A solenoid coil sits on a fixed tube and must come off for repair without special tools. This part clamps it. Distances run outward from the coil's end face.

- Coil: a round boss, 35 mm in diameter, with the tube in the middle. A seal lies round the tube in a recess 30.9 mm in diameter and must be covered.
- Tube: 28.5 mm in diameter up to 4 mm, thread M24 x 1.5 from 6.5 to 15.5 mm, then a 16.5 mm tip up to 21 mm.
- A hand-override pin in the tip's end must stay within reach.
- Tightening torque 3 to 4 Nm, by hand.
- Oil mist, water splashes and a warm coil under continuous duty. It must not rust onto the tube.
- A spring washer elsewhere makes up for slight settling.
- Low cost at 40,000 a year.

Hand torque gives a modest clamping force: 4 / (0.2 × 0.024) = about 830 N. Spread over the ring between the seal's recess, 30.9 mm, and the nut's 33 mm, that is 8 N/mm², which glass-filled PA6 can bear. Plastic can't rust to the thread and needs no machining, because the mould's core unscrews. It will settle a little, which the spring washer takes up.

The first 5.5 mm clear the tube's full diameter. The M24 x 1.5 thread runs from 6 to 16 mm and so covers all of the tube's thread. At the outer end a 16.9 mm eye lets the tip through, and at 20 mm long the nut leaves 1 mm of the tip standing out, with the override pin in reach.

For grip there are 64 ribs, 0.6 mm high, up to 13 mm from the clamping face. They bring the outside to 34.2 mm, within the coil's boss. The body narrows slightly away from that face, so that it leaves the mould.

CAD program (CadQuery, mm):

```python
"""Coil nut."""

from math import radians, tan
import cadquery as cq

BREAK = 0.5
PLAY = 0.2  # clearance of loose holes
THREAD = 24
TUBE_D = 28.5
TIP_D = 16.5
DRAFT = 0.6
SLOPE = tan(radians(DRAFT))
NUT_D, NUT_L, NUT_CONE, NUT_FACE_D, RIBS, RIB_TO, RIB_H, RIB_W = 33, 20, 16, 26, 64, 13, 0.6, 1
NUT_THREAD_FROM, NUT_THREAD_TO, NUT_LIP = 6, 16, 2.5

r, mouth, eye = NUT_D / 2, TUBE_D / 2 + PLAY, TIP_D / 2 + PLAY
nut = (
    cq.Workplane("XZ")
    .polyline([
        (mouth, 0), (r, 0), (r - NUT_CONE * SLOPE, NUT_CONE), (NUT_FACE_D / 2, NUT_L), (eye, NUT_L), (eye, NUT_L - NUT_LIP),
        (THREAD / 2, NUT_THREAD_TO), (THREAD / 2, NUT_THREAD_FROM), (mouth - NUT_THREAD_FROM * SLOPE, NUT_THREAD_FROM - BREAK),
    ])
    .close()
    .revolve(360, (0, 0, 0), (0, 1, 0))
    .edges("%CIRCLE")
    .filter(lambda e: e.Center().z > NUT_CONE - BREAK and e.radius() > THREAD / 2 + BREAK)
    .fillet(1.5)
)
ribs = (
    cq.Workplane("XY")
    .polarArray(r, 0, 360, RIBS)
    .rect(2 * RIB_H, RIB_W)
    .extrude(RIB_TO, taper=1)
)

result = nut.union(ribs)
```
